We need the lid of an outdoor robot chassis, to which users bolt 80 kg of equipment. The datum is the centre of the plane on which it rests; y points rearward, z up.

1. Rests have M5 threads at x ±113, y ±212 and ±233.
2. Equipment is held by M5 screws at x ±132.5, y 0 and ±158. Under each, a support ends at z −10.
3. Two hinges at the rear bear on a face at y 282, with M5 screws at x ±52.5 and ±85.5, z −21.
4. Panel sockets stand at y 82: M16 at x ±51 and M24 at x 0, each with a 1 mm flat toward +x.
5. The body below reaches x ±258 and y ±278. Its front panel ends at z −26.
6. Nothing may reach more than 360 mm from the centre, as the robot turns on the spot.
7. Rain must stay out. A foam strip glued under the lid seals on the body's walls, inboard of the skirt, and the hold-down screws have sealing washers 13 mm across. Yearly need: 100.

The supports decide the thickness. Closed clinch nuts 10 mm long fill the gap down to them, so the 785 N passes through the nuts and the sheet can be 2 mm 5052-H32. Closed nuts also keep water out.

The blank is laser cut, folded on eight sides and powder coated. Once folded, the deck measures 564 × 526 mm, which leaves 2 to 3 mm between skirt and body. Square corners would reach 386 mm from the centre; cut by about 99 × 98 mm, they reach 326.

The skirt is 21 mm deep, with corner seams left nearly shut. At the rear it drops to 30.5 mm, because the hinge screws sit 23 mm below the top face. At the front it drops to 38 mm and laps 10 mm over the panel's edge.

Eight 6 mm holes take the hold-down screws. The socket holes are 0.5 mm over size for the coating, and keep the flats that stop the sockets turning.

CAD program (CadQuery, mm):

```python
"""Deck. Origin in the middle of the top face."""

import math
import cadquery as cq

WIDTH, HEIGHT = 526, 318                      # HEIGHT is from the ground to the deck's top face; HINGE_Z also counts from the ground
CLINCH_HOLE = 6.4
PANEL_PLAY, BARREL_FLAT = 0.5, 1              # cut-outs clear their barrels when coated; a flat keeps a socket from turning
DECK_L, DECK_END, DECK_SIDE = 564, 328, 368
DECK_T, DECK_R, SKIRT = 2, 2, 21
DECK_SEAM = 0.2                               # open seams at the skirt's corners
FRONT_DROP, REAR_DROP = (141, 123, 38), (123, 115, 30.5)  # half width above, half width below, depth
PAYLOAD_X, PAYLOAD_PITCH = 132.5, 158
REST_X, REST_Y, REST_PITCH = 113, 222.5, 21
DECK_HOLE = 6
SOCKET_Y, SOCKET_X, SOCKET_D, PORT_D = 82, 51, 16, 24
HINGE_X = 69
HINGE_Z = 288
WING_PITCH = 33
HINGE_UP = 7
SIDES = (-1, 1)
QUARTERS = [(-1, -1), (1, -1), (-1, 1), (1, 1)]
UP = cq.Vector(0, 0, 1)


def quartered(x, y):
    return [(sx * x, sy * y) for sx, sy in QUARTERS]


def socket_hole(x, y, d, depth):
    """The cut-out for a barrel that has a flat toward +x."""
    r = (d + PANEL_PLAY) / 2
    flat = r - BARREL_FLAT
    half = math.sqrt(r**2 - flat**2)
    return (
        cq.Workplane("XY", origin=(x, y, 0))
        .moveTo(flat, -half)
        .threePointArc((-r, 0), (flat, half))
        .close()
        .extrude(-depth)
    )


DECK_OUTLINE = [
    (DECK_END / 2, -DECK_L / 2),
    (WIDTH / 2, -DECK_SIDE / 2),
    (WIDTH / 2, DECK_SIDE / 2),
    (DECK_END / 2, DECK_L / 2),
    (-DECK_END / 2, DECK_L / 2),
    (-WIDTH / 2, DECK_SIDE / 2),
    (-WIDTH / 2, -DECK_SIDE / 2),
    (-DECK_END / 2, -DECK_L / 2),
]
PAYLOAD_HOLES = [(s * PAYLOAD_X, k * PAYLOAD_PITCH) for s in SIDES for k in (-1, 0, 1)]
REST_HOLES = [(x, y + s * REST_PITCH / 2) for x, y in quartered(REST_X, REST_Y) for s in SIDES]
WING_HOLES = [s * HINGE_X + k * WING_PITCH / 2 for s in SIDES for k in SIDES]

edge = DECK_T + DECK_R
top = cq.Workplane("XY").polyline(DECK_OUTLINE).close().offset2D(-edge, "intersection")
sides = top.edges().vals()
deck = top.extrude(-DECK_T)

for side in sides:
    out = side.tangentAt(0).cross(UP)
    out = out * math.copysign(1, out.dot(side.Center()))
    plane = cq.Plane(origin=side.Center(), xDir=out, normal=out.cross(UP))
    skirt = (
        cq.Workplane(plane)
        .moveTo(-2, 0)
        .lineTo(0, 0)
        .tangentArcPoint((edge, -edge), relative=False)
        .lineTo(edge, -SKIRT)
        .lineTo(DECK_R, -SKIRT)
        .lineTo(DECK_R, -edge)
        .tangentArcPoint((0, -DECK_T), relative=False)
        .lineTo(-2, -DECK_T)
        .close()
        .extrude(side.Length() / 2 - DECK_SEAM, both=True)
    )
    height = SKIRT - edge - 1
    lip = (                                   # nearly shuts the corner
        cq.Workplane(plane)
        .center(edge - DECK_T / 2, -SKIRT + height / 2)
        .box(DECK_T, height, side.Length() + 2 * DECK_R * math.tan(math.pi / 8) - DECK_SEAM)
    )
    deck = deck.union(skirt).union(lip)

for end, (above, below, depth) in zip(SIDES, (FRONT_DROP, REAR_DROP)):
    drop = (
        cq.Workplane("XZ", origin=(0, end * DECK_L / 2, 0))
        .polyline([(below, -depth), (above, -SKIRT), (-above, -SKIRT), (-below, -depth)])
        .close()
        .extrude(end * DECK_T)
    )
    deck = deck.union(drop)

deck = deck.pushPoints(REST_HOLES).hole(DECK_HOLE)
deck = deck.pushPoints(PAYLOAD_HOLES).hole(CLINCH_HOLE)

for x, d in ((-SOCKET_X, SOCKET_D), (0, PORT_D), (SOCKET_X, SOCKET_D)):
    deck = deck.cut(socket_hole(x, SOCKET_Y, d, DECK_T))

wing_holes = (
    cq.Workplane("XZ", origin=(0, DECK_L / 2, HINGE_Z + HINGE_UP - HEIGHT))
    .pushPoints([(x, 0) for x in WING_HOLES])
    .circle(CLINCH_HOLE / 2)
    .extrude(DECK_T)
)
deck = deck.cut(wing_holes)

result = deck
```
